- Keeps a sprung hand seamer shut in its pouch; a thumb frees it.
- Datum: its own pivot, a 5.85 mm pin. x points to a second pin, whose round head is 10 mm across and centred 23.6 mm away when the tool is squeezed shut.
- The tool can open only if the two pins draw together. The spring pulls them together with up to 140 N.
- Under the pivot pin's head there is 2.7 mm above the handle's face, of which a wave washer takes 0.7 mm.
- A handle ear of 7.7 mm radius, centred at x 11.8, y 13.5, stands 2.25 mm above that face. Towards the second pin, its step ramps down between 8.6 and 12.8 mm from its centre.
- The latch must hold by itself when shut, and swing about 45 degrees clear.
- Wet sites. 20,000 a year.

Since the pins must approach each other for the tool to open, a short strut between them is enough. At 140 N the stress is slight, so 2 mm S235 will do, blanked, bent and zinc plated. That thickness also fills the space beside the wave washer.

Shut, the gap from the pivot to the second pin's head is 23.6 − 5 = 18.6 mm. The lip's corner lies at 18.85 mm and is rounded so that it just passes. Behind it the nose is raked 7 degrees past centre, and the spring's push then holds the latch in. The tool opens slightly before the nose takes the load.

One flank rests on the handle's ear and sets the shut position. A relief behind the lip clears the ramp of the ear's step.

The thumb arm is 6 mm wide and ends in a tab 7 mm high. Swung 45 degrees open, the arm meets the same ear and stops.

CAD program (CadQuery, mm):

```python
"""Latch. Origin: its pivot, on the face toward the handle"""

from math import asin, atan2, cos, degrees, hypot, radians, sin
import cadquery as cq

LINK_X, LINK_RISE = 11.8, 13.5  # link rivets, from the handle pivot
LINK_R = hypot(LINK_X, LINK_RISE)
PIN_HOLE = 6
PIN_PLAY = 0.15
EAR_R = 7.7
RIVET_HEAD_D = 10
LATCH_T, LATCH_EYE_R, LATCH_SWING = 2, 6, 45
LATCH_L = 2 * LINK_X - RIVET_HEAD_D / 2 + 0.25  # its rounded lip just passes the link rivet's head when the tool is squeezed shut
LATCH_LIP, LATCH_NOSE, LATCH_RAKE, LATCH_BELLY = 3, 6, 7, 13  # the nose is raked past centre, so the spring keeps the latch in
RELIEF_L, RELIEF_SLANT, RELIEF_W, RELIEF_R = 5, 12, 8, 3.5  # behind the lip, it clears the ramp of the stepped pivot ear
THUMB_W, THUMB_L, THUMB_H, THUMB_R = 6, 15, 7, 2
THUMB_ANGLE = degrees(atan2(LINK_RISE, LINK_X) + asin((EAR_R + THUMB_W / 2 + PIN_PLAY) / LINK_R)) + LATCH_SWING  # swung open, it meets the pivot ear


def polar(radius, angle):
    return cq.Vector(radius * cos(radians(angle)), radius * sin(radians(angle)), 0)


def rounded(*corners):
    """A face through corners (u, v) or (u, v, radius)."""
    points = [c[:2] for c in corners]
    outline = cq.Sketch().polygon(points + points[:1])
    for u, v, radius in (c for c in corners if len(c) == 3):
        outline.reset().vertices(cq.NearestToPointSelector((u, v, 0))).fillet(radius)
    return outline.reset()


def latch_outline():
    """The latch in the flat, with its nose toward +x."""
    lip = polar(LATCH_L, degrees(asin(LATCH_LIP / LATCH_L)))
    to_ear = cq.Vector(LINK_X, LINK_RISE, 0) - lip
    flank = degrees(atan2(to_ear.y, to_ear.x) + asin((EAR_R + PIN_PLAY) / to_ear.Length))  # shut, it rests on the pivot ear
    relief, knee, belly = lip - polar(RELIEF_L, RELIEF_SLANT), lip + polar(RELIEF_W, flank), lip + polar(LATCH_BELLY, flank)
    heel = lip - polar(LATCH_NOSE, 90 - LATCH_RAKE)
    return rounded((0, -LATCH_EYE_R), (heel.x, heel.y, 1), (lip.x, lip.y, 1), (relief.x, relief.y, RELIEF_R),
                   (knee.x, knee.y, 1.5), (belly.x, belly.y, 3), (0, LATCH_EYE_R))


inside, outside = THUMB_L + THUMB_R, THUMB_L + THUMB_R + LATCH_T

# thumb arm and tab
thumb = (
    cq.Workplane("XZ")
    .placeSketch(rounded((0, 0), (outside, 0, THUMB_R + LATCH_T), (outside, THUMB_H), (inside, THUMB_H),
                         (inside, LATCH_T, THUMB_R), (0, LATCH_T)))
    .extrude(THUMB_W / 2, both=True)
    .edges(">Z and |X")
    .fillet(THUMB_R)
    .rotate((0, 0, 0), (0, 0, 1), THUMB_ANGLE)
)

eye = cq.Workplane("XY").circle(LATCH_EYE_R).extrude(LATCH_T)
arm_root = polar(LATCH_EYE_R, THUMB_ANGLE) + cq.Vector(0, 0, LATCH_T / 2)

latch = (
    cq.Workplane("XY")
    .placeSketch(latch_outline())
    .extrude(LATCH_T)
    .union(eye)
    .union(thumb)
)
latch = latch.edges("|Z").sort(lambda e: (e.Center() - arm_root).Length)[:2].fillet(THUMB_R)
latch = latch.faces("<Z").workplane(origin=(0, 0, 0)).hole(PIN_HOLE)

result = latch
```
